- A robot's base must turn ±180° and still meet a hard stop. This part stands on a fixed post, is tipped over by a lug on the turning ring, and then blocks it, in either direction.
- Datum: the pivot, a 20 mm shoulder screw with 22 mm between the post's face and its head.
- It leans 23° to each side. There a cast shoulder backs its edge up to 52 mm above the pivot; the shoulders will be shaped to follow the part.
- The lug's lower edge passes 109 mm above the pivot, and the lug reaches to 3 mm from the post's face.
- Limits: the post's foot lies 28 mm below the pivot, and the turning frame passes 208 mm above it.
- Load: the drive's peak of 12,000 N m at a radius of 311 mm, or 39 kN. In a crash it may bend, but must not snap.
- One per robot, 1,000 a year; dusty and splashed.

This is a flat lever loaded in its own plane, so it is laser-cut from 20 mm plate, and only the pivot hole is reamed, to 20 mm. The thickness leaves 2 mm of play under the screw's head, so it tips freely.

The lug pushes 57 mm above the shoulder's edge, where the pin is about 46 mm wide. The stress is 39,000 × 57 / (20 × 46² / 6), or 315 MPa, just under the 345 MPa at which S355 of this thickness yields. A harder steel would carry more but could snap; this one bends and takes up the crash.

The outline tapers from a 28 mm radius at the heel to 16 mm at the tip, following the bending moment. The tip stands 166 mm above the pivot, well past the lug's lower edge even when leaning. The heel's centre is 3 mm above the pivot, so it swings about 3 mm clear of the post's foot.

The part in CadQuery (millimetres):

```python
"""Stop pin, lying flat: the pivot is at the origin, Y points up to the tip, and z = 0 is the face toward the post."""

from math import asin, cos, sin
import cadquery as cq

STOP_PIN_THICK = 20
STOP_PIN = [(0, 3, 28), (0, 150, 16)]  # its heel is centred above the pivot, and swings clear of the post's cast foot
STOP_PIN_HOLE = 20

(_, heel_y, heel_r), (_, tip_y, tip_r) = STOP_PIN
slope = asin((heel_r - tip_r) / (tip_y - heel_y))
heel = (heel_r * cos(slope), heel_y + heel_r * sin(slope))
tip = (tip_r * cos(slope), tip_y + tip_r * sin(slope))

pin = (
    cq.Workplane("XY")
    .moveTo(*heel)
    .lineTo(*tip)
    .threePointArc((0, tip_y + tip_r), (-tip[0], tip[1]))
    .lineTo(-heel[0], heel[1])
    .threePointArc((0, heel_y - heel_r), heel)
    .close()
    .extrude(STOP_PIN_THICK)
    .cut(cq.Workplane("XY").circle(STOP_PIN_HOLE / 2).extrude(STOP_PIN_THICK))
)

result = pin
```
